Design the sprung body of the torque sensor in a robot's elbow; strain gauges are glued on later. It joins the gear's output to the forearm's housing. Datum is the housing's face, positive toward the gear.
- Housing: bore Ø92, twelve M4 threads on Ø102 at 15° and every 30°, two 4 mm pins at 90° and 270°. The screws go in from the gear side.
- Output flange: face at 13, boss Ø24 × 2.5 entering the sensor, eight M6 threads on Ø33 at 22.5° and every 45°, two 4 mm pins at 90° and 270°.
- Amplifier board: 1.5 mm clear of the metal, at −4.5, four M3 screws on Ø54 at 45°.
- Cable guide: outside Ø18.04, pressed 7 mm into the hub from the board's side.
- Wiper seal: its lip runs on the rim's outside, Ø110, from 0.5 to 1.5.

Torque peaks at 217 N m and reverses. Base acceleration adds about 170 N m of tilt. The gauges need strain from torque more than from tilt. 500 a year.

The gauges should see twist and little tilt, so hub and rim are joined by four spokes that are soft sideways and deep along the axis. Each is 12 mm wide, 12 mm deep and 11 mm long. A slit of 3 × 8 mm leaves two legs of 4.5 mm.

At 217 N m each leg takes 217 / (8 × 0.0355) = 764 N, and bends with 764 × 4 / 40.5 = 75 MPa. Tilt adds some 46 MPa. The sum stays under the 160 MPa that I allow for reversing load in 7075, before notches; a fatigue test must confirm it. Window corners have a 3.5 mm radius.

The body is turned, then windows and slits are milled. The M6 heads sit in pockets 8 mm deep in the hub, clear of the board. Four raised seats carry the board, and the metal between them is cut back 1.5 mm. Pin holes are reamed 0.02 mm over size, so the sensor slides on.

The part in CadQuery (millimetres):

```python
"""Torque sensor 25."""

import math
import cadquery as cq

WIDE_SLIP = 0.06  # a side, where the sensor sits in the housing's milled bore
LEAD_IN = 0.5
PITCH = {2: 0.4, 2.5: 0.45, 3: 0.5, 4: 0.7, 5: 0.8, 6: 1, 8: 1.25}
CLEAR = {2: 2.4, 2.5: 2.9, 3: 3.4, 4: 4.5, 5: 5.5, 6: 6.6, 8: 9}
HEAD = {2: 3.8, 2.5: 4.5, 3: 5.5, 4: 7, 5: 8.5, 6: 10, 8: 13}
DOWEL_SLIP = 0.02  # a hole that slides onto a dowel is reamed so much over
SPOKES = 4
SPIGOT_H = 3
HUB_PILOT_H = 2.5
BOARD_LIFT = 1.5  # air under the amplifiers and the flange board, which touch metal only round their screws
AMPLIFIER_Z = -SPIGOT_H - BOARD_LIFT

amplifier_post_r, amplifier_m = 27, 3

m = 4  # screws and dowels of the bolt circles
screws = 12  # in each of the three sets on the outer circle
gear_r, bolt_r = 55, 51
pilot_r = 46
rim_r, rim_t = 41, 5
spoke_t, spoke_w = 12, 12
slit_w = 3
window_corner = 3.5
hub_r, hub_t = 30, 13
hub_bolt_r, hub_m = 16.5, 6
tube_r, tube_bore_r = 11, 8.5
bush_r = tube_bore_r + 0.5
z_spoke = spoke_t - SPIGOT_H


def chamfered(points):
    """A closed outline in which each corner (r, z, c) is broken by c."""
    out = []
    for before, point, after in zip(points[-1:] + points[:-1], points, points[1:] + points[:1]):
        if len(point) == 2:
            out.append(point)
            continue
        for other in (before, after):
            share = point[2] / math.dist(point[:2], other[:2])
            out.append((point[0] + (other[0] - point[0]) * share, point[1] + (other[1] - point[1]) * share))
    return out


pilot, hub, floor = tube_r + 1, hub_r - 0.5, hub_t - HUB_PILOT_H - 0.3
inner, outer = (amplifier_post_r + side * (amplifier_m / 2 + 1) for side in (-1, 1))  # of the amplifier's seats
profile = [
    (bush_r, -SPIGOT_H, 0.3),
    (inner, -SPIGOT_H),
    (inner, AMPLIFIER_Z),
    (outer, AMPLIFIER_Z),
    (outer, -SPIGOT_H),
    (pilot_r - WIDE_SLIP, -SPIGOT_H, LEAD_IN),
    (pilot_r - WIDE_SLIP, 0),
    (gear_r, 0, 0.3),
    (gear_r, rim_t, LEAD_IN),
    (pilot_r + 0.5, rim_t),
    (pilot_r + 0.5, z_spoke, 0.3),
    (hub, z_spoke),
    (hub, hub_t, 0.3),
    (pilot, hub_t, 0.3),
    (pilot, floor),
    (bush_r, floor),
]

# Four windows between the spokes, and a slit in each spoke.
spoke_plane = cq.Workplane("XY", origin=(0, 0, -SPIGOT_H))
windows = (
    spoke_plane.circle(rim_r).circle(hub_r).extrude(spoke_t)
    .cut(spoke_plane.rect(2 * rim_r + 2, spoke_w).extrude(spoke_t))
    .cut(spoke_plane.rect(spoke_w, 2 * rim_r + 2).extrude(spoke_t))
    .edges("|Z").fillet(window_corner)
)
slits = (
    spoke_plane.polarArray((hub_r + rim_r) / 2, 0, 360, SPOKES)
    .slot2D(round(0.7 * (rim_r - hub_r)), slit_w)
    .extrude(spoke_t)
)

# Of the two slots across the sensor's hub, which leave a seat round each of the amplifier's screws.
relief_w = 2 * round(amplifier_post_r * math.cos(math.radians(45)) - amplifier_m / 2 - 1, 1)
relief = cq.Workplane("XY", origin=(0, 0, AMPLIFIER_Z)).rect(2 * hub_r, relief_w).extrude(BOARD_LIFT)

hub_seat_z = hub_m - 1
hub_dowel_depth = (2 * m + 2) / 2 + 1  # Of the holes in the sensor's hub.

part = (
    cq.Workplane("XZ")
    .polyline(chamfered(profile)).close()
    .revolve(360, (0, 0, 0), (0, 1, 0))
    .cut(relief)
    .cut(relief.rotate((0, 0, 0), (0, 0, 1), 90))
    .cut(windows)
    .cut(slits)
)

# Hub screws, with their heads sunk from below, and dowels
part = (
    part.copyWorkplane(cq.Workplane("YX", origin=(0, 0, -SPIGOT_H)))
    .polarArray(hub_bolt_r, 22.5, 360, 8)
    .cboreHole(CLEAR[hub_m], HEAD[hub_m] + 0.5, hub_seat_z + SPIGOT_H)
)
part = (
    part.copyWorkplane(cq.Workplane("XY", origin=(0, 0, hub_t)))
    .polarArray(hub_bolt_r, 90, 360, 2)
    .hole(m + DOWEL_SLIP, hub_dowel_depth)
)

# Rim screws and dowels
rim_plane = cq.Workplane("XY", origin=(0, 0, rim_t))
part = (
    part.copyWorkplane(rim_plane)
    .polarArray(bolt_r, 180 / screws, 360, screws)
    .hole(CLEAR[m])
)
part = (
    part.copyWorkplane(rim_plane)
    .polarArray(bolt_r, 90, 360, 2)
    .hole(m + DOWEL_SLIP)
)

# Blind threads for the amplifier's screws
thread_depth = 5.5
part = (
    part.copyWorkplane(cq.Workplane("YX", origin=(0, 0, AMPLIFIER_Z)))
    .polarArray(amplifier_post_r, 45, 360, 4)
    .cboreHole(amplifier_m - PITCH[amplifier_m], amplifier_m, thread_depth, thread_depth + 2 * PITCH[amplifier_m])
)

result = part
```
